The gear pocket of a guitar tuner is packed with grease for life and needs a lid that shuts out dust and sweat. All depths are measured inward from the rim of the cast case.

- Seat: 12.7 mm bore, 1.3 mm deep, with a 0.15 mm lead-in. Below it the pocket narrows to 11.4 mm.
- A screw head 5 mm across turns on the pocket's axis; its top is 0.9 mm deep. The lid must not touch it.
- The lid may stand up to 2.5 mm proud of the rim.
- It carries no load, but must stay in without glue or screws.
- It is seen on the back of the headstock.
- 300,000 a year, with no grinding to size.

With no load to carry, the lid can be thin. It is a shallow cup drawn from 0.3 mm brass strip and nickel plated against sweat. It is 12.78 mm across, 0.08 mm tight in its seat. A solid plug would need a much closer size for the same press fit; the cup's thin skirt gives instead, so it goes in as drawn.

The cup is 1.5 mm high. Its skirt stands on the seat's floor, 1.3 mm down, which leaves the face 0.2 mm proud of the rim. The inside of the face is then 0.1 mm below the rim, 0.8 mm clear of the screw head. A 0.9 mm radius rounds the visible edge and suits the draw.

CAD program (FreeCAD, mm):

```python
"""Cap. A shallow drawn cup, its face on z = 0."""

import FreeCAD as App
import Part
from FreeCAD import Vector

CAP_SEAT_D = 12.7
CAP_EDGE_R = 0.9
CAP_PROUD = 0.2
CAP_SEAT_DEPTH, CAP_T, CAP_TIGHT = 1.3, 0.3, 0.08  # the thin skirt gives to its seat, as a cup plug's does
CAP_D, CAP_H = CAP_SEAT_D + CAP_TIGHT, CAP_SEAT_DEPTH + CAP_PROUD


def rounded_disc(radius, z, edge_r):
    """A disc from z up to the rim, its lower edge rounded."""
    disc = Part.makeCylinder(radius, CAP_H - z, Vector(0, 0, z))
    lower = [e for e in disc.Edges if e.BoundBox.ZMax < z + 0.01]
    return disc.makeFillet(edge_r, lower)


outer = rounded_disc(CAP_D / 2, 0, CAP_EDGE_R)
inner = rounded_disc(CAP_D / 2 - CAP_T, CAP_T, CAP_EDGE_R - CAP_T)
cap = outer.cut(inner)

result = cap
Part.show(result)
```
